The lead of a micro RC servo leaves through the end wall of its moulded base, and a tug must not reach the solder joints. Design the piece that holds it there.

- Lead: three PVC-covered cores side by side, 3.6 x 1.2 mm, lying flat. Its centre is 2.1 mm above the base's underside.
- Base: floor 0.9 mm thick, end wall 0.9 mm thick, rim at 4.0 mm. The opening in the wall will be moulded to suit this piece; it is open at the rim, and may be up to 7 mm wide.
- The aluminium case closes the opening from above. It stands 0.2 mm back from the base's outer face.
- The circuit board's edge is 1.2 mm inside the wall.
- Tug: 20 N outward.
- The base is pushed on last, over the lead.
- Quantity: 30,000 a year.

A loose rubber piece would let the lead slide through it. TPU moulded straight onto the lead bonds to the PVC, over a length of 1.9 mm and about 16 mm². A 20 N tug is then some 1.2 MPa on the bond, which needs a pull test.

The pull goes on into the base through a flange inside the wall. It is 6.4 mm wide at the rim against 5.2 mm for the neck, so 0.6 mm bears on the wall at each side. Its 1.2 mm thickness fills the gap to the board's edge, which also sets its place when the lead is soldered.

Both outlines run from floor to rim and narrow downward at 6 degrees a side. As the base comes up over the piece, the taper wedges it tight. The neck stops 0.2 mm short of the base's outer face, level with the case. A 0.3 mm chamfer on the flange's lower edge leads it in behind the wall.

The model, in OpenSCAD:

```openscad
// Grommet. Moulded onto the flat lead, so that a tug goes by its flange into the base. It lies with its outer face up.

$fn = 96;

LENGTH = 22.8;
LEAD_IN = 0.3;
BASE_H = 4.0;
BASE_WALL = 0.9;
LEAD_Z = 2.1;
CORE_D = 1.2;
GROMMET_W = 5.2;  // widths at the rim
GROMMET_FLANGE_W = 6.4;
GROMMET_TAPER = 6;
CASE_L = 22.4;
BOARD_L = 18.6;
GROMMET_FLANGE_T = (LENGTH - BOARD_L) / 2 - BASE_WALL;  // from the base's wall to the board's edge

floor_x = BASE_WALL - LEAD_Z;
rim_x = BASE_H - LEAD_Z;
eps = 0.01;

// From the base's floor to its rim, where it has this width. The lead's centre is the origin, and X points up.
module grommet_outline(width) {
    rim_y = width / 2;
    floor_y = rim_y - (rim_x - floor_x) * tan(GROMMET_TAPER);
    polygon([[floor_x, -floor_y], [rim_x, -rim_y], [rim_x, rim_y], [floor_x, floor_y]]);
}

module lead_section() {
    hull()
        for (y = [-CORE_D, CORE_D])
            translate([0, y]) circle(d = CORE_D);
}

module flange() {
    difference() {
        translate([0, 0, -GROMMET_FLANGE_T])
            linear_extrude(GROMMET_FLANGE_T) grommet_outline(GROMMET_FLANGE_W);
        // lead-in along the floor's outer edge
        rotate([90, 0, 0])
            linear_extrude(GROMMET_FLANGE_W + 2, center = true)
                polygon([
                    [floor_x - eps, -LEAD_IN - eps],
                    [floor_x + LEAD_IN + eps, eps],
                    [floor_x - eps, eps]
                ]);
    }
}

difference() {
    union() {
        flange();
        // rooted in the flange, below its lead-in
        translate([0, 0, -2 * LEAD_IN])
            linear_extrude(CASE_L / 2 - LENGTH / 2 + BASE_WALL + 2 * LEAD_IN)
                grommet_outline(GROMMET_W);
    }
    linear_extrude(4 * BASE_WALL, center = true) lead_section();
}
```
